- Back half of a toy robot's removable head. Datum: neck axis; y back, x to the head's left, z above the floor, in mm.
- Front half: meets at y 0; its two Ø4.8 screw bosses at x ±14, z 284 end at y −4. Screws 2.3 × 8, head Ø4.4, from behind.
- Neck: Ø52.4. Its rear lug spans x 2.3 to 7.3 with the head straight, reaches radius 28, underside at z 248.35.
- A foam pad below pushes the head up against the lug.
- Motion: 35° each way. Pressed down 1 mm and turned on to 54° to its right, the head must lift off.
- A stopper hangs inside: flange Ø40.6, 1.5 thick, underside z 256.5.
- Outside: at most 35 from the axis at the sides, and z 305.
- Worst load: the toy lifted by its head, 5.5 N over two lugs.
- Children's hands, indoors. 100,000 a year.

The lug has to hold the head at every playing angle and release it at one. The floor of the helmet runs under the lug with a 53 mm bore, 0.3 mm clear of the neck all round. A tall rib stops the lug at 35° on one side. On the other side stands a catch only 0.6 mm above the lug's underside, so a 1 mm push clears it. Beyond the catch a notch lets the lug out, and a second tall rib ends the turn there.

It is an ABS injection moulding with 1.8 mm walls, pulled straight back. Two places are thicker as drawn: the raised discs on the ears and the band round the bottom edge are about 3.1 mm. They cool last and may show sink marks, so the inside must follow both at 1.8 mm before the mould is cut. The skull is part of a sphere of 30 mm radius. Two wells carry the screw heads deep inside, and their collars slip over the front bosses to centre the halves. Two forks at x ±8 grip the stopper's flange once the halves close, so it needs no screw. The lifting load is 2.75 N a lug.

The part in CadQuery (millimetres):

```python
"""Helmet rear."""

import math
import cadquery as cq

WALL = 1.8  # main shells
THIN = 1.5  # trim, arms and inner cases
PIN_DRAFT = 0.6  # degrees on bosses and ribs
CLEAR = 2.6
BOSS_D = 4.8
WELL_BORE = 5.2
WELL_D = 7.6
NECK_R = 26.2
LUG_R = 28
LUG_Z = 248.35
LUG_X = (2.3, 7.3)  # off centre, so that the front lug's whole path lies between the helmet's cheeks
HEAD_RANGE = 35
SKULL_R, SKULL_Z, HELMET_Z = 30, 270, 246.5
EAR_Z, EAR_R, EAR_X = 273.5, 7.5, 34.3
HELMET_SCREWS, HELMET_SEAT = [(-14, 284), (14, 284)], -4
RELEASE_TURN, CATCH_H, CATCH_W = 54, 0.6, 1.5  # the head comes off at this angle, once it is pressed down and turned over two catches
STOPPER_Z = 256.5
STOPPER_FORK = 8
LEAN = math.tan(math.radians(PIN_DRAFT))


def outline(workplane, points, inset=0.0):
    """A closed wire through (u, v) or (u, v, corner radius), anticlockwise from a point on the axis, drawn in by inset; an edge at u = 0 stays."""
    at = [cq.Vector(p[0], p[1]) for p in points]
    for k, b in enumerate(at):
        a, c = at[k - 1], at[(k + 1) % len(at)]
        into, out = (b - a).normalized(), (c - b).normalized()
        bend = math.atan2(into.cross(out).z, into.dot(out))
        first, second = (0 if b.x == q.x == 0 else inset for q in (a, c))
        b = b + (out * first - into * second) * (1 / math.sin(bend))
        if k == 0:
            workplane = workplane.moveTo(b.x, b.y)
        elif len(points[k]) > 2:
            r = points[k][2]
            r = max(r - inset * math.copysign(1, bend), min(r, 0.8))
            reach = r * math.tan(abs(bend) / 2)
            start, end = b - into * reach, b + out * reach
            middle = b + (out - into).normalized() * (r * (1 / math.cos(bend / 2) - 1))
            workplane = workplane.lineTo(start.x, start.y).threePointArc((middle.x, middle.y), (end.x, end.y))
        else:
            workplane = workplane.lineTo(b.x, b.y)
    return workplane.close()


def block(x0, x1, y0, y1, z0, z1):
    return cq.Workplane("XY").box(x1 - x0, y1 - y0, z1 - z0, centered=False).translate((x0, y0, z0))


def hole(start, end, d):
    """A round cutter about the z axis, its seam on the open side."""
    plane = cq.Plane(origin=(0, 0, start), xDir=(0, -1, 0), normal=(0, 0, 1))
    return cq.Workplane(plane).circle(d / 2).extrude(end - start)


def turned(at, profile):
    """A profile of (radius, y) revolved about the line along y through at."""
    return cq.Workplane("XY", origin=(at[0], 0, at[1])).polyline(profile).close().revolve(360, (0, 0), (0, 1))


def well(at, seat, root):
    """The tube that carries a screw's head down to a boss; its collar centres the two shells."""
    start = seat - 1
    return turned(at, [(0, start), (WELL_D / 2, start), (WELL_D / 2 + (root - start) * LEAN, root), (0, root)])


def well_bore(at, seat, root):
    mouth = WELL_BORE / 2 + (root - seat) * LEAN
    collar = BOSS_D / 2 + 0.1
    return turned(at, [(0, seat - 2), (collar + 0.4, seat - 2), (collar, seat - 0.6), (collar, seat), (CLEAR / 2, seat), (CLEAR / 2, seat + WALL), (WELL_BORE / 2, seat + WALL), (mouth, root), (0, root)])


CATCH_X, RELEASE_X, STOP_X = (LUG_R * math.sin(math.radians(angle) + math.asin(x / LUG_R)) for angle, x in [(HEAD_RANGE, -LUG_X[0]), (RELEASE_TURN, -LUG_X[0]), (HEAD_RANGE, LUG_X[1])])  # where a lug's corner arrives


def helmet_form(inset=0.0):
    rim = [(31, HELMET_Z + 0.15)] if inset else [(32.4, HELMET_Z + 0.2, 0.6), (32.2, 249.5), (31, 251)]
    ear = [(EAR_R, 32.4), (0, 33)] if inset else [(EAR_R, 32.2, 1), (5.8, 32.5), (5.5, EAR_X - 0.3, 0.7), (0, EAR_X)]
    skull = cq.Workplane("XY", origin=(0, 0, SKULL_Z)).sphere(SKULL_R - inset, angle1=-15, angle2=90, angle3=180)
    skirt = outline(
        cq.Workplane("XZ"),
        [(0, HELMET_Z - 0.5), (20, HELMET_Z - 0.5), *rim, (31, 260, 12), (28.4, 269), (0, 269)],
        inset,
    ).revolve(180, (0, 0), (0, 1))
    ear_plane = cq.Plane(origin=(0, 0, EAR_Z), xDir=(0, 0, -1), normal=(0, -1, 0))
    cap = outline(cq.Workplane(ear_plane), [(0, 22), (EAR_R, 22), *ear], inset).revolve(180, (0, 0), (0, 1))
    return skull.union(skirt).union(cap.mirror("YZ")).union(cap)


def helmet_openings():
    """The neck's bore, and the notch beyond the catch, through which a lug passes."""
    notch = block(-RELEASE_X - 0.4, -CATCH_X - CATCH_W, 0, 30, 240, LUG_Z + 1).intersect(hole(240, 250, 2 * LUG_R + 1.1))
    return [hole(240, 252, 2 * NECK_R + 0.6), notch]


def helmet_fittings():
    """On the floor, ribs that the neck's lug meets: a stop to the left, a low catch to the right, and a stop beyond the notch. Above them, two forks for the stopper."""
    ribs = [
        (STOP_X + 0.05, STOP_X + 2, 2.5),
        (-CATCH_X - CATCH_W - 0.3, -CATCH_X - 0.05, CATCH_H),
        (-RELEASE_X - 2.4, -RELEASE_X - 0.4, 2.5),
    ]
    middle = STOPPER_Z + THIN / 2
    depth = 35 - 14.2
    spread = 2 * depth * LEAN
    jaw_depth = 19.1 - 13
    jaw_spread = 2 * jaw_depth * LEAN
    jaws = (
        cq.Workplane("ZX", origin=(0, 13, middle))
        .rect(THIN + 0.2 + jaw_spread, 24 + jaw_spread)
        .extrude(jaw_depth, taper=PIN_DRAFT)
    )
    forks = [
        cq.Workplane("XZ", origin=(x, 35, middle))
        .rect(1.2 + spread, THIN + 3.6 + spread)
        .extrude(depth, taper=PIN_DRAFT)
        .cut(jaws)
        for x in (-STOPPER_FORK, STOPPER_FORK)
    ]
    return [block(x0, x1, 8, 35, 247, LUG_Z + high) for x0, x1, high in ribs] + forks


def make_helmet_rear():
    wells = [well(at, HELMET_SEAT, 35) for at in HELMET_SCREWS]
    room = helmet_form(WALL)
    for fitting in wells + helmet_fittings():
        room = room.cut(fitting)
    shell = helmet_form().cut(room)
    for w in wells:
        shell = shell.union(w.intersect(block(-40, 40, -20, 0, 240, 320)))
    for opening in helmet_openings() + [well_bore(at, HELMET_SEAT, 35) for at in HELMET_SCREWS]:
        shell = shell.cut(opening)
    return shell


result = make_helmet_rear()
```
